- The only control on a small quadcopter: each press wakes it or cuts its motors.
- It slides in a 13.6 mm square hole with 3 mm corners in the craft's lid. Datum: the lid's top face.
- The lid is 3.2 mm thick here, and the key goes in from below.
- Under its centre is a switch with a 2.4 mm plunger, its tip 4.9 mm below the datum at rest; 2.5 N, 0.25 mm travel.
- A flat surface laid on the lid must not press it, and moulding tolerances must never hold the switch down.
- It must not fall out when the craft is upside down.
- 100,000 a year.

Two failures matter: a key pressed by accident, and one that jams the switch on. The top therefore lies 0.3 mm below the lid's, and a shallow 0.15 mm finger pad marks the place to press. Level would not be low enough: the key stands on the switch, and errors of 0.1 mm each in the stem, the switch and the switch's seat could leave it 0.3 mm proud, so that a flat surface would push the switch through its whole 0.25 mm travel. Sunk by 0.3 mm, the key standing on its switch comes level with the lid at worst.

The key is 13.2 mm square, at least 0.2 mm clear of the hole on each side. A flange 0.8 mm wide traps it under the lid. At rest the flange lies 3.6 mm down, 0.4 mm clear of the lid's underside, so the key rests on the switch alone and small errors in height are taken up by that float.

A 2 mm stem reaches the plunger at 4.9 mm. The rest is hollow, with walls of about 1 mm and 1.2 mm under the pad, to save mass and limit sink marks; a faint one remains in the pad, over the stem, which is thicker than the face it stands on. It is moulded in ABS and drafted 1°, so it draws without side actions.

CAD program (CadQuery, mm):

```python
"""Button. Hollow key, sunk below the lid's top so that nothing flat can press it. Its stem rests on the switch, and its flange floats under the lid
so that no tolerance can hold the switch down. Origin: in the lid's top face."""

import math
import cadquery as cq

WALL, FLOOR = 1.0, 1.2
RIB = 1.0
DRAFT = 1.0
HEIGHT = 72
CAP_POCKET = 2.2
CAP_FLOOR = CAP_POCKET + WALL
BUTTON = 13.2
BUTTON_ROUND = 2.8
BUTTON_EDGE = 0.3
BUTTON_PAD, PAD_DEPTH = 7.5, 0.15
BUTTON_FLANGE = 0.8
BUTTON_STEM = 2
BUTTON_FLOAT = 0.4
BUTTON_SINK = 0.3  # errors of 0.1 each in stem, switch and switch seat can lift the key this far
BOARD_TOP = 63.3
SWITCH_H = 3.8


def post(d, start, end, taper=DRAFT):
    """Round boss, d across at its root."""
    inset = abs(end - start) * math.tan(math.radians(taper))
    return (
        cq.Workplane("XY", origin=(0, 0, start))
        .circle(d / 2)
        .workplane(offset=end - start)
        .circle(d / 2 - inset)
        .loft(ruled=True)
    )


def block(side, start, end, radius, taper=DRAFT):
    """A drafted square block or pocket, of that size at its root."""
    inset = abs(end - start) * math.tan(math.radians(taper))
    root = cq.Sketch().rect(side, side).vertices().fillet(radius).reset()
    tip = cq.Sketch().rect(side - 2 * inset, side - 2 * inset).vertices().fillet(radius - inset).reset()
    return (
        cq.Workplane("XY", origin=(0, 0, start))
        .placeSketch(root, tip.moved(cq.Location(cq.Vector(0, 0, end - start))))
        .loft(ruled=True)
    )


flange = -CAP_FLOOR - BUTTON_FLOAT
under = flange - RIB
top = -BUTTON_SINK

result = (
    block(BUTTON, flange, top, BUTTON_ROUND)
    .faces(">Z")
    .edges()
    .fillet(BUTTON_EDGE)
    .union(block(BUTTON + 2 * BUTTON_FLANGE, under, flange, BUTTON_ROUND + BUTTON_FLANGE))
    .cut(block(BUTTON - 2 * WALL, under, top - PAD_DEPTH - FLOOR, BUTTON_ROUND - WALL))
    .cut(block(BUTTON_PAD, top, top - PAD_DEPTH, WALL, taper=30))
    .union(post(BUTTON_STEM, top - WALL / 2, BOARD_TOP + SWITCH_H - HEIGHT))
)
```
